We need the outer skin for the lower front of a coffee kiosk, 120 a year. It closes the cabinet round both front corners and frames a removable front panel.

Datum: centre plane, front face, top of the floor plate.
- Cabinet width 1,500 mm; outside corner radius 55 mm, shared with the window above.
- The side skins begin 65 mm behind the front face.
- The front panel is 1,364 mm wide, from 34 to 946 mm up, flush, with a 2 mm gap all round.
- The window's lower edge is at 1,002 mm. Its 25 mm bonding tape needs a flat 28 mm land below that.
- A door of about 10 kg and 586 mm width hangs at each corner on three welded hinges, at 160, 490 and 820 mm. Ribs tie the corner to the frame behind each hinge.

The skin is welded to floor, front rail and side skins. Indoor use; hands touch the edges.

The face people see should have no joint, so I make the skin in one piece that runs round both corners: a blank of about 1,580 × 1,002 mm in 2 mm DC01. It is laser-cut and then rolled to the 55 mm radius, with no tooling to pay for.

The opening is 1,368 × 916 mm, which leaves 2 mm round the panel. What remains is a frame: 32 mm below, 54 mm above, and only 11 mm of flat at each side before the corner starts. The upper strip holds the 28 mm tape land. Such a frame is floppy until it is welded to the floor and the front rail, so it must be supported when it is moved, and clamped for welding.

A door pulls on its top hinge with 98 N × 293 / 660 = 44 N. The curved corner and the rib behind it take that easily. The long cut edges get a 0.3 mm break on both faces, because hands meet them.

The part in build123d (millimetres):

```python
"""Front skin, drawn in the cabinet's place: the front face lies at y = -645, and the top of the floor plate at z = 175. The 0.3 mm edge breaks are left undrawn."""

import math
from build123d import *

THIN, SKIN, THICK, HEAVY = 1.5, 2, 3, 4
BEND_R = {THIN: 2, SKIN: 2.5, THICK: 4, HEAVY: 5}
WIDTH = 1500
DEPTH = 1290
CORNER_R = 55
SIDE, BACK = WIDTH / 2, DEPTH / 2
FRONT = -BACK
FLOOR_Z = 175
SILL_Z, LINTEL_Z = 207, 1123  # the fascia and the lower doors lie between these
WINDOW_Z = 1177
SEAM_Y = -580  # the rolled corners end and the side skins begin
FASCIA_W = 1364
FASCIA_GAP = 2


def outline(points):
    """A face through points (u, v); a third number rounds that corner."""
    runs = []
    for k, p in enumerate(points):
        here = Vector(*p[:2])
        if len(p) < 3 or not p[2]:
            runs.append([here])
            continue
        a, b = ((Vector(*q[:2]) - here).normalized() for q in (points[k - 1], points[(k + 1) % len(points)]))
        half = math.acos(a.dot(b)) / 2
        runs.append([here + a * (p[2] / math.tan(half)), here + (a + b).normalized() * (p[2] / math.sin(half) - p[2]), here + b * (p[2] / math.tan(half))])
    edges = []
    for run, following in zip(runs, runs[1:] + runs[:1]):
        if len(run) == 3:
            edges.append(Edge.make_three_point_arc(*run))
        if (following[0] - run[-1]).length > 1e-6:
            edges.append(Edge.make_line(run[-1], following[0]))
    face = Face(Wire(edges))
    return face if face.normal_at().Z > 0 else -face


def bent(points, t, r=None):
    """The section of a folded strip: one face runs through the points, and the metal lies to their left."""
    r, line = r or BEND_R[t], [Vector(*p) for p in points]
    ways = [(b - a).normalized() for a, b in zip(line, line[1:])]
    near, far = [], []
    for p, a, b in zip(line, ways[:1] + ways, ways + ways[-1:]):
        turn = a.cross(b).Z
        q = p + Vector(-a.Y - b.Y, a.X + b.X) * (t / (1 + a.dot(b)))
        radii = (0, 0) if abs(turn) < 1e-9 else (r + t, r) if turn > 0 else (r, r + t)
        near.append((p.X, p.Y, radii[0]))
        far.append((q.X, q.Y, radii[1]))
    return outline(near + far[::-1])


def sweep_section(section, plane, start, end, mode=Mode.ADD):
    """Extrudes a section along a plane's normal, from start to end."""
    extrude(plane.offset(start) * section, amount=end - start, dir=plane.z_dir, mode=mode)


def block(x0, x1, y0, y1, z0, z1, r=0, mode=Mode.ADD):
    """A box between its faces; r rounds its upright edges."""
    sweep_section(outline([(x0, y0, r), (x1, y0, r), (x1, y1, r), (x0, y1, r)]), Plane.XY, z0, z1, mode)


def cut_block(*faces, r=0):
    block(*faces, r, Mode.SUBTRACT)


def wrap(end_y, out=0, t=SKIN):
    """The plan of a strip that runs round both front corners."""
    x, y = SIDE + out, FRONT - out
    return bent([(-x, end_y), (-x, y), (x, y), (x, end_y)], t, CORNER_R + out - t)


half = FASCIA_W / 2 + FASCIA_GAP
with BuildPart() as skin:
    sweep_section(wrap(SEAM_Y), Plane.XY, FLOOR_Z, WINDOW_Z)
    cut_block(-half, half, FRONT - 1, FRONT + 5, SILL_Z, LINTEL_Z)

result = skin.part
```
